At the top of an air purifier, one flat part ties the head to the tower and leaves the middle open for the air. Plan positions are radius and angle from the front.

- Four M5 posts hold it from below: radius 176 at 30°, 150°, 210° and 330°.
- A neck on top, at the rear, carries the whole cap. It takes M5 screws from below at radius 149.5 (160°, 200°) and 171.5 (158°, 202°).
- A filter 281 mm across hangs in the opening, on M4 screws from below at radius 146 (20°, 140°, 260°).
- A foam seal, radius 151.5 to 160.5, sticks to the underside.
- Covers on top are pulled down by 4.2 mm screws from below at radius 174 on the diagonals.
- A cable grommet needs 13 mm at radius 168, rear.

The housing leaves 196 mm of radius. Someone may lean on the cap with 200 N, 164 mm ahead of the axis. The cap's front should then dip no more than 10 mm. 1,000 a year.

The lean decides the thickness. The cap hangs on the rear neck alone, so the ring takes 200 N × 317 mm = 63 N·m at its back and passes it to the front posts.

A flat ring of 5052 aluminium, laser cut, spans radius 141 to 195. At 8 mm thick the stress just ahead of the neck is about 50 MPa, so strength is ample. Stiffness is what counts. As a straight beam 304 mm long and 2 × 54 mm wide, it tilts about 0.02 rad, which is 6 mm at the cap's front edge and leaves 4 mm for the other pieces. At 4 mm the dip would be near 50 mm.

The 282 mm opening leaves 0.5 mm round the filter. The filter's three M4 threads are cut straight into the plate, which is thick enough to need no nuts. All other screws pass through clearance holes. The foam seal gets a plain face, except where two of the neck's screw heads reach nearly 3 mm under its inner edge.

The model, in build123d:

```python
"""Head ring."""

import math
from build123d import *

CLEAR = {3: 3.4, 4: 4.5, 5: 5.5, 6: 6.6}
NECK_R0 = 143
NECK_R1 = 178
HEAD_HOLE_D = 13
OZONE_EAR_AZ = (20, 140, 260)
OZONE_EAR_R = 146
HEAD_T = 8  # bears a hand that leans on the cap's front edge
HEAD_RING_R0 = 141
HEAD_RING_R1 = 195


def polar(r, az):
    return r * math.sin(math.radians(az)), -r * math.cos(math.radians(az))


def around(r, azimuths):
    return [polar(r, az) for az in azimuths]


DIAGONALS = (45, 135, 225, 315)
HEAD_POSTS = around(176, (30, 150, 210, 330))
OZONE_SCREWS = around(OZONE_EAR_R, OZONE_EAR_AZ)
CROWN_SCREWS = around(174, DIAGONALS)
NECK_SCREWS = around(NECK_R0 + 6.5, (160, 200)) + around(NECK_R1 - 6.5, (158, 202))
NECK_LEAD = (0, 168)


def circles(*patterns):
    """Holes in the sketch at hand: (diameter, centres) for each pattern."""
    for d, spots in patterns:
        with Locations(*spots):
            Circle(d / 2, mode=Mode.SUBTRACT)


HEAD_RING_TAPS = {4: OZONE_SCREWS}
HEAD_RING_DRILLS = {CLEAR[5]: HEAD_POSTS + NECK_SCREWS, CLEAR[4]: CROWN_SCREWS}

with BuildPart() as part:
    with BuildSketch():
        Circle(HEAD_RING_R1)
        circles((2 * HEAD_RING_R0, [(0, 0)]), (HEAD_HOLE_D, [NECK_LEAD]), *HEAD_RING_TAPS.items(), *HEAD_RING_DRILLS.items())
    extrude(amount=HEAD_T)

result = part.part
```
